The head of a serving robot bridges two uprights above the top tray. This part closes it from below and carries the emergency stop button.

Datum: the floor midway between the drive wheels; x forward, y sideways, z up.

- Crossbeam: underside at z 1122, with M4 threads at (-40, ±180).
- Head shell: two bosses at (-165, ±150), ending at z 1211, for 4.2 mm tapping screws from below.
- Stop button: seat at (-189, 0, 1205), facing down and tilted 25 degrees to the rear. Hole 16.2 mm with a keyway 1.7 mm wide, 17.9 mm over the keyway.
- A steel fork lies over the button, its lower face at z 1219, with one prong on each side from y 14 outward.
- The button may be slapped with 150 N.
- Uprights: inner faces at y ±213. Their covers end at z 1087.7, and this part carries their inner and rear faces on from there, after a gap of 0.6 mm.
- Keep above z 1100 between the uprights, except in the last 4 mm beside each, where the part comes down to meet its cover.
- Wiped daily; 3,000 a year.

A slap on the button would flex a thin shell, so the force goes past it. On each side of the button a box of ribs rises to z 1219 and bears on the steel fork. The ribs are 1.4 mm thick at their tips; both boxes together offer about 230 mm², so 150 N gives only 0.65 MPa.

The rest is an injection moulded ABS shell, 2.5 mm thick, which takes the curved ceiling, the ribs and the tilted button seat in one piece. The ceiling lies at z 1114 and turns into the uprights with 24 mm corners, easy to wipe.

At the crossbeam, two sunk seats rise to z 1122, so the screws clamp against steel and their heads lie above the ceiling's surface. Their holes are 5 mm for M4: over 360 mm between them, the moulding's shrinkage varies. Two deeper wells at the rear take the screws into the head shell. The keyway stops the button from turning when it is twisted to release.

The model, in CadQuery:

```python
"""Head underside."""

import math
import cadquery as cq

WALL = 3  # of most moulded shells
SEAM = 0.6  # gap between two shells
DRAFT = math.tan(math.radians(1))
LEAN = 10  # uprights, degrees rearward
SLOPE = math.tan(math.radians(LEAN))
SIDES = (1, -1)  # left, right
FOOT_Z, SPLIT_Z, NECK_Z = 320, 714, 1088  # seams of an upright
INNER_Y = 213  # inner faces of the uprights
UPRIGHT = {FOOT_Z: (52, 169, 256, 236), 352: (54, 162.5, 255.5, 236.5), 385: (51, 156, 255, 237), 460: (39, 142, 254, 237), 520: (27.7, 131.1, 253.3, 237), 590: (14.4, 118.5, 252.5, 237), 660: (1.2, 105.8, 251.6, 237), SPLIT_Z: (-9, 96, 251, 237), NECK_Z: (-74, 30, 249, 237)}  # z: rear x, front x, outer y behind and in front
ROOF_Z, ROOF_R = 1114, 24  # underside of the head between the uprights
HEAD = [(45, 235, 1249), (-20, 247, 1255), (-90, 250, 1256), (-180, 243, 1253), (-270, 222, 1245)]  # x, half width, crown
HEAD_SECTION = [(1, 185), (0.994, 135), (0.982, 85), (0.948, 50), (0.86, 26), (0.68, 13), (0.36, 3.5), (0, 0)]  # share of the half width, depth under the crown
NAPE = [(-66, 1058), (-84, 1128, 120), (-160, 1199, 260), (-243, 1227, 16), (-247.5, 1239.5), (-248, 1280)]  # underside of the overhang
STOP_X, STOP_Z, STOP_TILT = -189, 1205, 25  # seat of the stop button
UNDER_WALL = 2.5  # of this part
LOOSE = {2.9: 3.6, 4.2: 5, 4.8: 5.5}  # for the screws of the shells
BEAM_Z = 1122
BEAM_SCREWS = [(-40, s * 180) for s in SIDES]  # hold the head's underside
NAPE_SCREWS, NAPE_SEAT = [(-165, s * 150) for s in SIDES], 1211
SHELF_Z = 1219
STOP_RIB_Y, STOP_RIB_X, STOP_RIB_T = (17, 34), (-202, -176), 1.4  # ribs of the head's underside, which bear on the fork from below
STOP_HOLE = (16.2, 1.7, 17.9)  # IEC 60947-5-1 panel hole: diameter, width of the keyway, size over the keyway


def shifted(corners, inset):
    """The corners of an anticlockwise outline, moved inward."""
    out = []
    for a, b, c in zip(corners[-1:] + corners, corners, corners[1:] + corners):
        p = cq.Vector(*b[:2])
        u, v = (p - cq.Vector(*a[:2])).normalized(), (cq.Vector(*c[:2]) - p).normalized()
        p = p + cq.Vector(-u.y - v.y, u.x + v.x) * (inset / (1 + u.dot(v)))
        out.append((p.x, p.y, max(b[2] - math.copysign(1, u.cross(v).z) * inset, 0) if len(b) > 2 and b[2] else 0))
    return out


def prism(plane, corners, inset=0):
    """A long prism across a plane, through corners (u, v) or (u, v, radius); the first corner is sharp."""
    corners = shifted(corners, inset)
    path = cq.Workplane(plane).workplane(offset=-400).moveTo(*corners[0][:2])
    for a, b, c in zip(corners, corners[1:], corners[2:] + corners[:1]):
        p, r = cq.Vector(*b[:2]), b[2]
        if not r:
            path = path.lineTo(p.x, p.y)
            continue
        u, v = (cq.Vector(*a[:2]) - p).normalized(), (cq.Vector(*c[:2]) - p).normalized()
        half = u.getAngle(v) / 2
        start, end = p + u * (r / math.tan(half)), p + v * (r / math.tan(half))
        middle = p + (u + v).normalized() * (r * (1 / math.sin(half) - 1))
        path = path.lineTo(start.x, start.y).threePointArc((middle.x, middle.y), (end.x, end.y))
    return path.close().extrude(800)


def both_sides(half, axis=0):
    """A half outline, followed by its mirror image."""
    return [*half, *(tuple(-v if k == axis else v for k, v in enumerate(c)) for c in half[::-1] if c[axis])]


def rod(d, start, end, d_end=None):
    """A cylinder or cone from one point to another."""
    start = cq.Vector(start)
    way = cq.Vector(end) - start
    if d_end:
        return cq.Solid.makeCone(d / 2, d_end / 2, way.Length, start, way)
    return cq.Solid.makeCylinder(d / 2, way.Length, start, way)


def gateway(inset=0):
    """The top of the opening between the uprights."""
    return prism("YZ", both_sides([(INNER_Y, NECK_Z - 50), (INNER_Y - (ROOF_Z - NECK_Z + 50) * DRAFT, ROOF_Z, ROOF_R)]), -inset)


def front_x(z):
    """The front face of uprights and head."""
    return UPRIGHT[NECK_Z][1] - (z - NECK_Z) * SLOPE


def head_hull(inset=0):
    """The head's crown and cheeks."""
    section = both_sides(HEAD_SECTION)
    steps = [0]
    for a, b in zip(section, section[1:]):
        steps.append(steps[-1] + math.hypot((a[0] - b[0]) * HEAD[2][1], a[1] - b[1]))
    wires = []
    for x, w, top in HEAD:
        points = [cq.Vector(x, u * (w - inset), top - inset - d * (1 - inset / HEAD_SECTION[0][1])) for u, d in section]
        wires.append(cq.Wire.assembleEdges([cq.Edge.makeSpline(points, parameters=steps), cq.Edge.makeLine(points[-1], points[0])]))
    return cq.Solid.makeLoft(wires)


def over_nape(inset=0):
    """All that lies ahead of and above the underside of the overhang."""
    return prism("XZ", [(200, NAPE[0][1]), (200, NAPE[-1][1]), *NAPE[::-1]], inset)


def behind_face(depth):
    """All that lies deeper than this behind the front face of the head."""
    return prism("XZ", [(-350, 950), (front_x(950), 950), (front_x(1350), 1350), (-350, 1350)], depth)


def leaning(x, z, angle):
    """A plane on the centre line that faces forward and leans back by angle; its own x runs to the left."""
    return cq.Plane((x, 0, z), (0, 1, 0), (math.cos(math.radians(angle)), 0, math.sin(math.radians(angle))))


STOP_PLANE = leaning(STOP_X, STOP_Z, -90 - STOP_TILT)


def underside_body(inset=0):
    """All that lies above the head's underside, with the stop button's pad and the screw wells."""
    body = over_nape(inset).cut(gateway(inset))
    for x, y in NAPE_SCREWS:
        body = body.cut(rod(9 + 1.6 * inset, (x, y, NAPE_SEAT - UNDER_WALL + inset), (x, y, 1170), 10.4 + 1.6 * inset))
    pad = rod(32 - inset, STOP_PLANE.toWorldCoords((0, 0, -inset)), STOP_PLANE.toWorldCoords((0, 0, -10)), 56 - 3.4 * inset)
    return body.union(pad)


def stop_ribs():
    """A box of ribs on each side of the stop button takes a slap straight into the steel fork"""
    (x0, x1), (y0, y1) = STOP_RIB_X, STOP_RIB_Y
    shelf = cq.Plane(((x0 + x1) / 2, 0, SHELF_Z), (1, 0, 0), (0, 0, -1))

    def boxes(grow, taper):
        profile = (
            cq.Sketch()
            .rarray(1, y0 + y1, 1, 2)
            .rect(x1 - x0 + grow, y1 - y0 + grow)
            .reset()
            .vertices()
            .fillet(2 + grow / 2)
        )
        return cq.Workplane(shelf).placeSketch(profile).extrude(25, taper=taper)

    return boxes(STOP_RIB_T, -0.7).cut(boxes(-STOP_RIB_T, 0.7)).intersect(underside_body(UNDER_WALL / 2))


underside = (
    underside_body()
    .cut(underside_body(UNDER_WALL))
    .intersect(behind_face(WALL + SEAM))
    .intersect(
        cq.Workplane("XY", origin=(0, 0, NECK_Z + SEAM / 2))
        .box(600, 600, 1270 - NECK_Z - SEAM / 2, centered=(True, True, False))
    )
    .intersect(cq.Workplane(obj=head_hull(WALL + 0.4)))
)
for x, y in BEAM_SCREWS:  # sunk seats that bear on the crossbeam
    underside = (
        underside.union(rod(14, (x, y, ROOF_Z + 1), (x, y, BEAM_Z), 13.4))
        .cut(rod(9.4, (x, y, ROOF_Z), (x, y, BEAM_Z - UNDER_WALL), 9))
        .cut(rod(LOOSE[4.2], (x, y, ROOF_Z), (x, y, BEAM_Z)))
    )
for x, y in NAPE_SCREWS:
    underside = underside.cut(rod(LOOSE[4.2], (x, y, 1170), (x, y, NAPE_SEAT + 1)))
underside = underside.union(stop_ribs())

d, key, over = STOP_HOLE
keyed_hole = (
    cq.Workplane(STOP_PLANE)
    .circle(d / 2)
    .extrude(5, both=True)
    .moveTo(0, (over - d / 2) / 2)
    .rect(key, over - d / 2)
    .extrude(5, both=True)
)

result = underside.cut(keyed_hole)
```
